- Innermost of three concentric shafts in a robot's forearm; it drives the tool flange's gears.
- Distances run rearward from the wrist centre.
- Front: mitre gear, bore 10, from 11 to 20; shim; ball bearing 10 × 26 × 8 from 21 to 29.
- Rear: the same bearing from 738 to 746; shim; gear wheel, bore 10, from 747 to 764.
- Both gears have 3 mm keyways and are kept on by 1 mm circlips.
- Halfway, from 375 to 390: plain bush, bore 12.05.
- It runs inside a tube of 14 bore.
- Peak torque 8 N m, reversing; up to 4,090 rpm.
- 400 shafts a year.

Length and speed decide this shaft, not torque. A 12 mm steel bar on bearings 717 mm apart would whirl at (π / 0.717)² × 0.003 × 5,120 = 295 rad/s, or 2,800 rpm, which is below its top speed. The bush halves the span and lifts that fourfold, but it needs a good journal to run on.

I therefore start from 42CrMo4 bar already ground to 12 f7, and leave 709 mm of it untouched. Only the ends are turned and ground to 10.01 mm, 20.5 mm long in front and 29 mm behind. The steps locate the bearings, and the 0.01 mm gives gears and bearings a light press.

The keyseats are 1.8 deep, as the gears' second lock. At 8 N m a plain 10 mm end sees 16 × 8,000 / (π × 10³) = 41 MPa, which leaves room for the keyseat's notch. Circlip grooves of 9.6 mm lie outside the gears, where no torque passes. The whole is 758.5 mm long.

The part in OpenSCAD (millimetres):

```openscad
// A6 shaft, along z, which points rearward; the wrist centre is at z = -940.

$fn = 96;

SHIM_RANGE = 0.3;
KEY_3 = [3, 3, 7, 1.8];  // width, height, length, depth of the seat
LIGHT_PRESS = 0.01;

start = -931.5;
seat_d = 10;             // nominal, at both ends
body_d = 12;
front_length = 20.5;
body_length = 709;
rear_length = 29;
edge = 0.3;

grooves = [[9.6, -930.1 - SHIM_RANGE, 1.1], [9.6, -176, 1.1]];  // diameter, z, width
keyseats = [[KEY_3, -924.5], [KEY_3, -185]];                    // key, z of its middle

// The turned steps, with the outer corners broken.
module turned_piece() {
    r = (seat_d + LIGHT_PRESS) / 2;
    body_r = body_d / 2;
    body_start = start + front_length;
    body_end = body_start + body_length;
    end = body_end + rear_length;

    rotate_extrude()
        polygon([
            [0, start],
            [r - edge, start],
            [r, start + edge],
            [r, body_start],
            [body_r - edge, body_start],
            [body_r, body_start + edge],
            [body_r, body_end - edge],
            [body_r - edge, body_end],
            [r, body_end],
            [r, end - edge],
            [r - edge, end],
            [0, end]
        ]);
}

// A circlip's groove, from z upward.
module groove(d, z, width) {
    translate([0, 0, z])
        rotate_extrude()
            translate([d / 2, 0])
                square([3, width]);
}

// The floor of the keyseat looks toward +x.
module keyseat(key, z) {
    width = key[0];
    length = key[2];
    translate([seat_d / 2 - key[3], 0, z])
        rotate([0, 90, 0])
            linear_extrude(6)
                hull()
                    for (side = [-1, 1])
                        translate([side * (length - width) / 2, 0])
                            circle(d = width);
}

difference() {
    turned_piece();
    for (g = grooves)
        groove(g[0], g[1], g[2]);
    for (k = keyseats)
        keyseat(k[0], k[1]);
}
```
